The foot of a robot arm is hollow and holds its plugs and wiring. This part closes it from below and comes off for service.

- Datum: the foot's flat underside, which stands on a pedestal plate. Nothing may reach below it.
- The foot has a recess of Ø160, 3 mm deep, round an opening of Ø140.
- Four M3 threads point down from the recess's floor, on Ø150, the first at 22.5° and then every 90°.
- A flat gasket of solid EPDM rubber, 0.6 mm thick and 0.5 mm when squeezed, lies on that floor.
- Dust and splashing water must stay out (IP54). The part carries no load but the gasket's squeeze.
- 100 a year.

The recess leaves 2.5 mm below the squeezed gasket, and the screw heads must fit into that as well. A flat disc of 5052 sheet fits there. It is cut by laser, which needs no tool at 100 a year, and countersunk afterwards.

The sheet is 1.9 mm thick, so its face lies 0.6 mm above the pedestal. Ordinary cap heads would not fit there, so the screws are countersunk. Sinking an M3 head flush would leave only 0.24 mm of straight hole under the cone. I let the heads stand 0.4 mm proud: that leaves 0.64 mm of metal, and the heads still clear the pedestal by 0.2 mm.

The disc is Ø159.4, which gives 0.3 mm of play all round in the recess. The holes are Ø3.4, and their centres lie 4.7 mm from the edge.

With the solid rubber gasket the cover misses IP54. To squeeze that by 0.1 mm all round takes about 0.5 MPa, or 5 N on each millimetre of the rim, and between screws 118 mm apart the disc would bow by about 3 mm under that. So the rubber is pressed only near the screws. Before the cover is made, the gasket must change: I ask its designer for soft closed-cell EPDM foam instead, 1 mm thick and with the same outline, which the screws squeeze to 0.5 mm. At about 0.05 MPa the disc then bows by 0.3 mm. Midway between the screws that leaves the foam squeezed by 1 - 0.5 - 0.3 = 0.2 mm, so it seals all round against dust and splashing water, and the disc is 0.3 mm clear of the pedestal.

Foam doesn't stop the screws. They are turned until their heads lie 0.2 mm inside the foot's underside, and thread-locking compound holds them there. The model below holds only the cover, whose shape is the same for either gasket.

The part in build123d (millimetres):

```python
"""Base cover. Its lower face is at z = 0, which is 0.6 above the foot's underside; the countersinks open there."""

from collections import namedtuple
from functools import cache
from build123d import *

Ring = namedtuple("Ring", "d length count circle start")  # screws on a bolt circle: thread, length, how many, circle, angle of the first
CLEARANCE = {2: 2.4, 2.5: 2.9, 3: 3.4, 4: 4.5, 5: 5.5, 6: 6.6, 8: 9}
SUNK_HEAD = 2.24  # ISO 10642, times d
COVER = 160
COVER_PLAY = 0.6
COVER_SHEET = 1.9
COVER_PROUD = 0.4
COVER_SCREWS = Ring(3, 8, 4, 150, 22.5)
UP = (Align.CENTER, Align.CENTER, Align.MIN)


def section(*corners):
    """Half section about z through corners (r, z); a third number chamfers that corner, or rounds it if negative."""
    with BuildSketch(Plane.XZ) as half:
        with BuildLine():
            Polyline(*[corner[:2] for corner in corners], close=True)
        make_face()
        for r, z, size in (corner for corner in corners if len(corner) == 3):
            vertex = half.vertices().sort_by_distance((r, z, 0))[0]
            chamfer(vertex, size) if size > 0 else fillet(vertex, -size)
    return half.sketch


def revolved(half):
    with BuildPart() as solid:
        revolve(half, Axis.Z)
    return solid.part


def around(ring, z=0, flip=False, angles=None):
    """Places on a bolt circle at height z, evenly spaced or at these angles; a screw there points down, or up if flipped."""
    return [Rot(0, 0, angle) * Pos(ring.circle / 2, 0, z) * Rot(180 * flip, 0, 0) for angle in angles or [ring.start + 360 * k / ring.count for k in range(ring.count)]]


def countersunk(d, depth, sunk=0):
    mouth = SUNK_HEAD * d / 2 + sunk
    add(revolved(section((0, 0.5), (mouth + 0.5, 0.5), (CLEARANCE[d] / 2, CLEARANCE[d] / 2 - mouth), (CLEARANCE[d] / 2, -depth), (0, -depth))), mode=Mode.SUBTRACT)


@cache
def make_base_cover():
    with BuildPart() as cover:
        Cylinder((COVER - COVER_PLAY) / 2, COVER_SHEET, align=UP)
        with Locations(*around(COVER_SCREWS, flip=True)):
            countersunk(COVER_SCREWS.d, COVER_SHEET, -COVER_PROUD)
    return cover.part


result = make_base_cover()
```
